- Joins the hand of a wearable toy arm to the wrist hinge on the wearer's right.
- Datum: the hinge axis on the arm's middle plane. x forward, z up, "out" to the right.
- Hand: a tenon from x 21 to 69.5, z 11.9 to 20, out 33.7 to 45.3. It takes 2.9 mm screws from below at x 25.5 and 45.5, out 40.
- Hinge: an 8.15 mm bore from out 48.6 to 54, with a washer 0.6 mm high on its inner side. Two stop blocks, each 60° long, stand fore and aft in a ring-shaped well between radii 7.1 and 13.0, up to out 56.2.
- A cap beyond the bore takes a 2.9 mm screw along the axis, and has a key 1.4 mm wide.
- Swing: ±25°. Load at the stops: 0.5 N m, plus 3 N of weight.
- A wrist 60 mm wide passes inside. 40,000 a year.

I make the rail a sleeve that slides on the tenon from behind, so the tenon carries the bending and two screws only keep it on. It is an ABS shell with 2.4 mm walls, open toward the wearer. The floor of the recess in its outer face is 1.8 mm. The raised band in that recess and the eye round the journal are about 3.6 mm, so look for sink marks there on the first mouldings. The screw holes in its underside need the one slide.

The journal is moulded on: 7.9 mm across, bored 3.2 mm for the cap's screw, which goes in from the inner side. A slot across its end takes the cap's key, so the cap turns with the rail and can't unscrew itself.

Two lugs, up and down, run between the hinge's blocks. At 70° each they leave 180 − 60 − 70 = 50° of swing. At the stops each takes 0.5/(2 × 0.010) = 25 N, over 7.4 mm of overlap. They are hollowed to walls of about 1.6 mm so that they don't sink.

The inner edge lies at out 35.2. With its opposite number that leaves 70 mm for the wrist.

The model, in CadQuery:

```python
"""Right rail. Here x runs forward, y up and z outward from the arm's middle plane; the hinge axis is at x -145.5, y 62.5."""

import math
import cadquery as cq

SLIM = math.tan(math.radians(0.6))
CLEAR_R = 1.6
STOUT = 2.4  # walls that carry the wrist's stops
WAVE_HIGH = 0.6  # working height, as drawn
WRIST = (-145.5, 62.5)
KNUCKLE_R = 15
JOURNAL_R = 3.95
RAIL_IN = 35.2
RAIL_OUT = 48
KNUCKLE_FLOOR = 5.4
EYE_T = 3.6
STOP_IN, STOP_OUT, STOP_TOP, STOP_ARC, STOP_AIMS = 7.4, 12.6, 56, 70, (-90, 90)  # two lugs on each rail, between two in the knuckle
KNUCKLE_IN = RAIL_OUT + WAVE_HIGH
JOURNAL_END = KNUCKLE_IN + KNUCKLE_FLOOR + 0.02
RAIL_FOOT, RAIL_TOP, RAIL_LUG = 72, 85, -88.5
RAIL = [(-77.3, RAIL_FOOT), (-77.3, RAIL_TOP), (-126, RAIL_TOP), (-131, 92.5, 4), (-153, 92.5, 19), (-167, 73, 12), (-163, 62), (-156, 62), (-150, RAIL_FOOT)]
RAIL_RECESS = [(-131, 81), (-131, 86, 2), (-133.5, 89, 2), (-151.5, 89, 15), (-163.5, 72, 2.5), (-156, 71), (-148, 81, 5)]
RAIL_SCREWS = (-100, -120)
RAIL_SCREW_Y = 40  # outward, so along z here


def rect(x0, x1, y0, y1, r=0):
    return [(x0, y0, r), (x1, y0, r), (x1, y1, r), (x0, y1, r)]


def polar(r, degrees, at=(0, 0)):
    return at[0] + r * math.cos(math.radians(degrees)), at[1] + r * math.sin(math.radians(degrees))


def corners(outline, z, inset, insets):
    """Start, end, centre and turn of each corner, moved inward by inset. A radius that any of the insets uses up is left sharp."""
    if sum(a[0] * b[1] - a[1] * b[0] for a, b in zip(outline, outline[1:] + outline[:1])) < 0:
        outline = outline[::-1]
    points, found = [cq.Vector(p[0], p[1], z) for p in outline], []
    for k, point in enumerate(points):
        u, v = (point - points[k - 1]).normalized(), (points[(k + 1) % len(points)] - point).normalized()
        n, m = cq.Vector(-u.y, u.x, 0), cq.Vector(-v.y, v.x, 0)
        turn, r = math.atan2(u.cross(v).z, u.dot(v)), (*outline[k], 0)[2]
        side, tip = math.copysign(1, turn), point + (n + m) * (inset / (1 + n.dot(m)))
        r = r - side * inset if r and all(r - side * d > 0.15 for d in insets) else 0
        run = r * math.tan(abs(turn) / 2)
        found.append((tip - u * run, tip + v * run, tip - u * run + n * (side * r), math.degrees(turn) if r else 0))
    return found


def stack(outline, *levels):
    """An outline extruded through levels (z, inset): draft and chamfers in one feature, with true planes and cones."""
    rings, faces = [corners(outline, z, d, [d for _, d in levels]) for z, d in levels], []
    for low, high in zip(rings, rings[1:]):
        for k, (start, end, centre, turn) in enumerate(low):
            if turn:
                profile = cq.Wire.makePolygon([centre, start, high[k][0], high[k][2]], close=True)
                wedge = cq.Solid.revolve(profile, [], abs(turn), centre, centre + cq.Vector(0, 0, turn))
                faces.extend(face for face in wedge.Faces() if face.geomType() != "PLANE")
            faces.append(cq.Face.makeFromWires(cq.Wire.makePolygon([low[k - 1][1], start, high[k][0], high[k - 1][1]], close=True)))
    for ring in (rings[0], rings[-1]):
        edges = []
        for k, (start, end, centre, turn) in enumerate(ring):
            edges.append(cq.Edge.makeLine(ring[k - 1][1], start))
            if turn:
                middle = centre + (start + end - centre * 2).normalized() * (start - centre).Length
                edges.append(cq.Edge.makeThreePointArc(start, middle, end))
        faces.append(cq.Face.makeFromWires(cq.Wire.assembleEdges(edges)))
    return cq.Workplane(obj=cq.Solid.makeSolid(cq.Shell.makeShell(faces)))


def block(outline, root, tip, edge=0, draft=SLIM, inset=0):
    """A pad or pocket that has its size at z = root and narrows toward z = tip, where its edge may be chamfered."""
    up, taper = math.copysign(1, tip - root), inset + (abs(tip - root) - edge) * draft
    return stack(outline, (root, inset), *([(tip - up * edge, taper)] if edge else []), (tip, taper + edge))


def is_sharp(edge):
    """True for the level edges of the rail's block and for those at the corners of its outline that have no radius."""
    if abs(edge.startPoint().z - edge.endPoint().z) < 0.01:
        return True
    middle = edge.Center()
    return any(math.dist((middle.x, middle.y), p) < 3 for p in RAIL if len(p) == 2)


def turned(profile, at=(0, 0), start=0, angle=360):
    """A profile (r, z) revolved about the upright through at."""
    plane = cq.Plane(origin=(*at, 0), xDir=(*polar(1, start), 0), normal=(*polar(1, start - 90), 0))
    return cq.Workplane(plane).polyline(profile).close().revolve(angle, (0, 0, 0), (0, 1, 0))


def post(at, r, root, tip, edge=0):
    """A drafted boss, or the hole of a core pin, with radius r at its tip."""
    up = math.copysign(1, tip - root)
    return turned([(0, root), (r + abs(tip - root) * SLIM, root), *([(r, tip - up * edge)] if edge else []), (r - edge, tip), (0, tip)], at)


def sector(r0, r1, root, tip, at, aim, arc):
    """A drafted piece of a ring, arc degrees long about aim."""
    lean = abs(tip - root) * SLIM
    ring = turned([(r0, root), (r1, root), (r1 - lean, tip), (r0 + lean, tip)], at, aim - 90, 180)
    return ring.intersect(block([at, *(polar(3 * r1, aim + turn, at) for turn in (-arc / 2, 0, arc / 2))], root, tip))


eye = RAIL_OUT - EYE_T
rail = block(RAIL, RAIL_IN, RAIL_OUT, 2.2).edges("not <Z").filter(is_sharp).fillet(1.2)
rail = rail.union(block(rect(RAIL_LUG - 4.8, RAIL_LUG + 4.8, RAIL_TOP - 1, 92, 1), RAIL_IN, 44.5, 0.8))

hollow = block([(-70, RAIL_FOOT), (-70, RAIL_TOP), *RAIL[2:]], RAIL_IN - 1, RAIL_OUT - STOUT, inset=STOUT - SLIM)
rail = rail.cut(hollow.cut(block(RAIL_RECESS, RAIL_OUT, RAIL_OUT - 4, inset=-2.6, draft=0.05)))
rail = rail.cut(block(rect(RAIL_LUG - 3.2, RAIL_LUG + 3.2, RAIL_TOP, 90.4), RAIL_IN - 1, 42.8))

land = block(RAIL, eye + 0.5, RAIL_IN, inset=-0.13).cut(hollow)  # under the eye the wall leans the other way
barrel = cq.Workplane("XY", origin=(*WRIST, RAIL_IN)).circle(KNUCKLE_R - 0.11).extrude(eye - RAIL_IN)
rail = rail.union(post(WRIST, KNUCKLE_R - 0.14, eye, RAIL_OUT, 0.5)).union(land.intersect(barrel))

rail = rail.cut(block(RAIL_RECESS, RAIL_OUT, RAIL_OUT - 2.2, 0.8))
rail = rail.union(block([(-130, 80), (-130, 84.5), (-149.5, 84.5, 8), (-158.5, 72), (-155, 70), (-147.5, 80)], RAIL_OUT - 2.5, RAIL_OUT - 0.5, 0.5))

# journal with its keyway, and stop lugs
rail = rail.union(post(WRIST, JOURNAL_R - 0.06, RAIL_OUT - 1, JOURNAL_END, 0.3))
for aim in STOP_AIMS:
    rail = rail.union(sector(STOP_IN, STOP_OUT, RAIL_OUT - 1, STOP_TOP, WRIST, aim, STOP_ARC))
    rail = rail.cut(sector(STOP_IN + 1.6, STOP_OUT - 1.6, STOP_TOP + 0.1, RAIL_OUT + 0.5, WRIST, aim, STOP_ARC - 22))
rail = rail.cut(post(WRIST, CLEAR_R, JOURNAL_END + 1, eye - 1))
rail = rail.cut(block(rect(WRIST[0] - 5, WRIST[0] + 5, WRIST[1] - 0.82, WRIST[1] + 0.82), JOURNAL_END + 0.1, JOURNAL_END - 1.3))

rail_screw_holes = (
    cq.Workplane("XZ", origin=(0, RAIL_FOOT - 2, 0))
    .pushPoints([(x, RAIL_SCREW_Y) for x in RAIL_SCREWS])
    .circle(CLEAR_R)
    .extrude(-(STOUT + 2.2))
)
result = rail.cut(rail_screw_holes)
```
